- Protects a motor's output shaft in the parcel, and keeps the loose key from getting lost.
- Datum: the shaft's shoulder, 23.3 mm across, which the cap may rest on. The shaft is 22 mm and stands 37 mm ahead of it.
- Key: 8 mm wide, its top 14 mm from the axis, from 5 to 37 mm ahead of the shoulder.
- An oil seal sits in a 40 mm opening, whose face is 1 mm behind the shoulder. Dirt and fingers should stay off it.
- The cap stays on through knocks and shaking, and the customer pulls it off by hand, without tools.
- It mustn't mark the ground shaft.
- 20,000 a year.

A soft cap that grips by stretching needs no fastener, so I mould it in LDPE with 0.9 mm walls. It can't scratch steel.

The sleeve is 24.5 mm outside, with a ridge over the key. Inside, 0.55° of draft lets it leave the core, and also sets the grip. The mouth slides on freely and the grip then grows with depth. Three ribs end up 0.3 mm tight on the shaft's tip, and one more presses 0.15 mm on each flank of the key, so shaft and key are held separately.

The closed end stands 9.6 mm ahead of the shaft's tip, so a knock bends plastic before it reaches steel. At the mouth a 42 mm collar covers the 40 mm seal opening and gives fingers an edge to pull on.

The gate is in the middle of the end, in a dimple 0.2 mm deep for its stub.

The model, in FreeCAD:

```python
"""Shaft cap. The shaft's shoulder lies at z = -8; the shaft points to -z, and its key is on the +y side."""

import math

import FreeCAD as App
import Part
from FreeCAD import Vector

SHAFT_OUT = 45
SHAFT_USABLE = 37
SHOULDER_Z = SHAFT_USABLE - SHAFT_OUT
CAP_END, CAP_WALL, CAP_DRAFT = -55.5, 0.9, 0.55
CAP_D, CAP_COLLAR_D, CAP_COLLAR_T, RIDGE_W, RIDGE_Y = 24.5, 42, 1.3, 10.8, 19.8
CAP_BLEND, CAP_GATE, DIMPLE_D, DIMPLE_DEPTH = 0.6, 1.2, 3, 0.2  # the gate's stub stands in a dimple
GRIP_R, GRIP_H, KEY_GRIP_Y = 0.8, 0.3, 12.7  # ribs, free at the mouth: three 0.3 tight on the shaft's tip, two 0.15 on the key
Z_AXIS = Vector(0, 0, 1)


def draft_at(z):
    """How far the draft has moved the walls inwards at height z."""
    return (SHOULDER_Z - z) * math.tan(math.radians(CAP_DRAFT))


def arc(*points):
    return Part.Arc(*points).toShape()


def line(start, end):
    return Part.LineSegment(start, end).toShape()


def ridge_top(x, y, r, z):
    """The ridge's outer end, from its right side to its left, with rounded corners."""
    mid = r * (1 - math.sqrt(0.5))
    return [
        arc(Vector(x, y - r, z), Vector(x - mid, y - mid, z), Vector(x - r, y, z)),
        line(Vector(x - r, y, z), Vector(r - x, y, z)),
        arc(Vector(r - x, y, z), Vector(mid - x, y - mid, z), Vector(-x, y - r, z)),
    ]


def cap_outline(z):
    """The sleeve over the shaft and the ridge over the key, blended together, at height z."""
    inset = draft_at(z)
    sleeve_r, blend_r = CAP_D / 2 - inset, 2 * CAP_BLEND + inset
    x, y, corner_r = RIDGE_W / 2 - inset, RIDGE_Y - inset, 1.6 - inset
    reach = sleeve_r + blend_r
    blend_x = x + blend_r
    blend_y = math.sqrt(reach**2 - blend_x**2)
    sleeve_x, sleeve_y = blend_x * sleeve_r / reach, blend_y * sleeve_r / reach
    towards = Vector(-1 - blend_x / reach, -blend_y / reach, 0).normalize()
    mid_x, mid_y = blend_x + blend_r * towards.x, blend_y + blend_r * towards.y
    return Part.Wire(
        [
            arc(Vector(-sleeve_x, sleeve_y, z), Vector(0, -sleeve_r, z), Vector(sleeve_x, sleeve_y, z)),
            arc(Vector(sleeve_x, sleeve_y, z), Vector(mid_x, mid_y, z), Vector(x, blend_y, z)),
            line(Vector(x, blend_y, z), Vector(x, y - corner_r, z)),
        ]
        + ridge_top(x, y, corner_r, z)
        + [
            line(Vector(-x, y - corner_r, z), Vector(-x, blend_y, z)),
            arc(Vector(-x, blend_y, z), Vector(-mid_x, mid_y, z), Vector(-sleeve_x, sleeve_y, z)),
        ]
    )


def key_outline(z):
    """The room for the key, from the shaft's axis outwards, at height z."""
    wall = CAP_WALL + draft_at(z)
    x, y, corner_r = RIDGE_W / 2 - wall, RIDGE_Y - wall, 1.6 - wall
    return Part.Wire(
        [line(Vector(x, 0, z), Vector(x, y - corner_r, z))]
        + ridge_top(x, y, corner_r, z)
        + [
            line(Vector(-x, y - corner_r, z), Vector(-x, 0, z)),
            line(Vector(-x, 0, z), Vector(x, 0, z)),
        ]
    )


def edges_at(shape, z):
    return [e for e in shape.Edges if all(abs(v.Z - z) < 0.01 for v in e.Vertexes)]


length, collar_z = SHOULDER_Z - CAP_END, SHOULDER_Z - CAP_COLLAR_T

cap = Part.makeLoft([cap_outline(SHOULDER_Z), cap_outline(CAP_END)], True, True)
cap = cap.makeFillet(CAP_BLEND, edges_at(cap, CAP_END))

collar_r = CAP_COLLAR_D / 2
collar = Part.makeCone(
    collar_r - CAP_COLLAR_T * math.tan(math.radians(10)), collar_r, CAP_COLLAR_T, Vector(0, 0, collar_z)
)
cap = cap.fuse(collar).removeSplitter()
# the collar's own rim is longer than the sleeve's circumference
cap = cap.makeFillet(CAP_BLEND, [e for e in edges_at(cap, collar_z) if e.Length < math.pi * CAP_D])

dimple = Part.makeCylinder(DIMPLE_D / 2, DIMPLE_DEPTH, Vector(0, 0, CAP_END))
gate = Part.makeCylinder(CAP_GATE / 2, DIMPLE_DEPTH, Vector(0, 0, CAP_END))
cap = cap.cut(dimple.cut(gate))

floor_z, depth = CAP_END + CAP_WALL, length - CAP_WALL
inset = draft_at(floor_z)


def rib(distance, angle):
    """A rib at this distance from the axis; it grows towards the floor."""
    cone = Part.makeCone(GRIP_R + inset, GRIP_R, depth, Vector(distance, 0, floor_z))
    return cone.rotated(Vector(0, 0, 0), Z_AXIS, angle)


ribs = [rib(CAP_D / 2 - CAP_WALL + GRIP_R - GRIP_H, angle) for angle in (30, 150, 270)]
for angle in (0, 180):
    ribs.append(rib(RIDGE_W / 2 - CAP_WALL + GRIP_R - GRIP_H, angle).translated(Vector(0, KEY_GRIP_Y, 0)))

bore_r = CAP_D / 2 - CAP_WALL
bore = Part.makeCone(bore_r - inset, bore_r, depth, Vector(0, 0, floor_z))
bore = bore.rotated(Vector(0, 0, 0), Z_AXIS, 90)  # the seam falls in the opening to the key
key_room = Part.makeLoft([key_outline(SHOULDER_Z), key_outline(floor_z)], True, True)
cavity = bore.fuse(key_room).removeSplitter().cut(ribs)

result = cap.cut(cavity).removeSplitter()
Part.show(result)
```
